Job: hold one underwater lamp on the base plate of an inspection vehicle, pointing where it was set.

The lamp weighs about 0.7 kg. Its neck is a polished cylinder 40 mm across, free from 59 to 106 mm behind the rim; the bell in front swells to 96 mm. Its centre of mass lies some 28 mm in front of the place where you hold it. Datum is the lamp's axis. The base's flat top is 53.5 mm below it, and two M4 screws come up through the base, 5.5 mm to each side of the axis, in a line square to it.

Hoisting can double the weight, so reckon with 14 N. The lamp must turn and slide for aiming before it is fixed, and the same piece should serve port and starboard. Fresh and salt water. Yearly need: 120.

Fourteen newtons at 28 mm make 0.4 N m, which tips the post about its edge. With the edge rounded, the screws stand 5.5 mm from where it bears, so each holds about 390 / 5.5 / 2 = 35 N. M4 threads 12 mm deep in HDPE carry that.

HDPE also spares the polished neck and can't corrode, so the clamp is routed from 15 mm plate and its threads are drilled in a jig.

The ring is 60 mm outside with a bore of 39.92, so it closes on the neck with 10 mm of wall. A 4 mm slit runs beside the 22 mm post. One M4 screw, 36 mm from the axis, pulls a 10 mm ear towards the post; loosened, it lets the lamp turn and slide. The post runs straight to the base, as two screws 11 mm apart need no wider foot.

The threads lie in the middle of the thickness, so the piece can be turned over for the other side. Face edges are rounded to 2 mm.

CAD program (build123d, mm):

```python
"""Lamp clamp. The lamp's axis is the z axis; y points down, to the base's top at y = 53.5."""

import math
from collections import namedtuple
from build123d import *

PITCH = {2: 0.4, 3: 0.5, 4: 0.7, 5: 0.8, 6: 1, 10: 1.5}  # metric coarse
CLEAR = {2: 2.4, 3: 3.4, 4: 4.5, 5: 5.5, 6: 6.6, 10: 11}  # clearance holes
Tap = namedtuple("Tap", "at along d depth pitch through", defaults=(None, False))  # depth of full thread
Drill = namedtuple("Drill", "at along d depth sink", defaults=(None,))
T = 15  # HDPE plate
BASE_Z = 12.5
BASE_TOP = BASE_Z + T
PLATE_EDGE = 2
Clamp = namedtuple("Clamp", "bore ring reach post slit ear ear_top pinch foot", defaults=(0,))
GRIP = 0.08  # a clamp's bore is so much under what it holds
FOOT_H = 18
POST_SCREWS = (-5.5, 5.5)
LAMP_Z = 81
LAMP_NECK_D = 40
LAMP_CLAMP = Clamp(LAMP_NECK_D - GRIP, 60, LAMP_Z - BASE_TOP, 22, 4, 10, 46, 36)


def facing(at, z_dir, x_dir=None):
    return Location(Plane(origin=at, x_dir=x_dir, z_dir=z_dir))


POST_TAPS = [Tap((x, LAMP_CLAMP.reach, T / 2), (0, -1, 0), 4, 12) for x in POST_SCREWS]


def pinch_holes(clamp):
    """The pinch screw passes the ear and draws on a thread in the post."""
    half = clamp.post / 2
    return ([Tap((-half, clamp.pinch, T / 2), (1, 0, 0), 4, clamp.post, None, True)],
            [Drill((half + clamp.slit + clamp.ear, clamp.pinch, T / 2), (-1, 0, 0), CLEAR[4], clamp.ear)])


def rounded(corners):
    """A polygon through (x, y, radius)."""
    with BuildSketch() as sketch:
        with BuildLine():
            Polyline(*[c[:2] for c in corners], close=True)
        make_face()
        for x, y, r in corners:
            if r:
                fillet(sketch.vertices().sort_by_distance((x, y, 0))[0], r)
    face = sketch.face()
    return face if face.normal_at().Z > 0 else -face


def tap_drill(tap):
    """Diameter and depth of the drilled hole under a thread."""
    pitch = tap.pitch or PITCH[tap.d]
    return round((tap.d - pitch) * 20) / 20, tap.depth + 2 * pitch


def tapped(taps):
    """Threads at their major diameter; a blind one ends in its tap drill's point."""
    tools = []
    for tap in taps:
        d, depth = tap_drill(tap)
        shape = [(tap.d, -0.3), (tap.d, tap.depth + 1)] if tap.through else [(tap.d, -0.3), (tap.d, tap.depth), (d, tap.depth), (d, depth), (0, depth + 0.3 * d)]
        tools.append(facing(tap.at, tap.along) * bit(shape))
    add(tools, mode=Mode.SUBTRACT)


def drilled(drills):
    tools = []
    for hole in drills:
        mouth = [(hole.sink, -0.3), (hole.sink, 0), (hole.d, (hole.sink - hole.d) / 2)] if hole.sink else [(hole.d, -0.3)]
        tools.append(facing(hole.at, hole.along) * bit(mouth + [(hole.d, hole.depth + 0.3), (0, hole.depth + 0.3 + 0.3 * hole.d)]))
    add(tools, mode=Mode.SUBTRACT)


def bit(points):
    """The room that a drill leaves."""
    rim = [(0, 0, points[0][1])] + [(d / 2, 0, z) for d, z in points] + ([(0, 0, points[-1][1])] if points[-1][0] else [])
    return Solid.revolve(Face(Wire.make_polygon(rim)), 360, Axis.Z)


def rim_edges(builder):
    """The edges of a plate's two faces."""
    levels = builder.faces().filter_by(Plane.XY).sort_by(Axis.Z)
    return levels[0].edges() + levels[-1].edges()


def clamp_sketch(clamp):
    """Ring, post and ear, before the slit parts the last two."""
    half, ear = clamp.post / 2, clamp.post / 2 + clamp.slit + clamp.ear
    low = clamp.reach - FOOT_H
    end = [(half, low, 6), (clamp.foot / 2, low, 3), (clamp.foot / 2, clamp.reach, 3)] if clamp.foot else [(half, clamp.reach, 3)]
    with BuildSketch() as sketch:
        Circle(clamp.ring / 2)
        add(rounded([(-half, 0, 0), (ear, 0, 0), (ear, clamp.ear_top, 3), (half, clamp.ear_top, clamp.slit), *end, *[(-x, y, r) for x, y, r in end[::-1]]]))
        roots = [(x, math.sqrt((clamp.ring / 2) ** 2 - x * x), 0) for x in (-half, ear)]
        fillet([sketch.vertices().sort_by_distance(p)[0] for p in roots], 6)
        Circle(clamp.bore / 2, mode=Mode.SUBTRACT)
    return sketch.sketch


def clamp_blank(clamp):
    with BuildPart() as plate:
        extrude(clamp_sketch(clamp), T)
        fillet(rim_edges(plate), PLATE_EDGE)
        taps, drills = pinch_holes(clamp)
        tapped(taps)
        with Locations((clamp.post / 2, 0, 0)):
            Box(clamp.slit, clamp.ear_top + clamp.slit, T, align=Align.MIN, mode=Mode.SUBTRACT)
        drilled(drills)
    return plate.part


with BuildPart() as plate:
    add(clamp_blank(LAMP_CLAMP))
    tapped(POST_TAPS)

result = plate.part
```
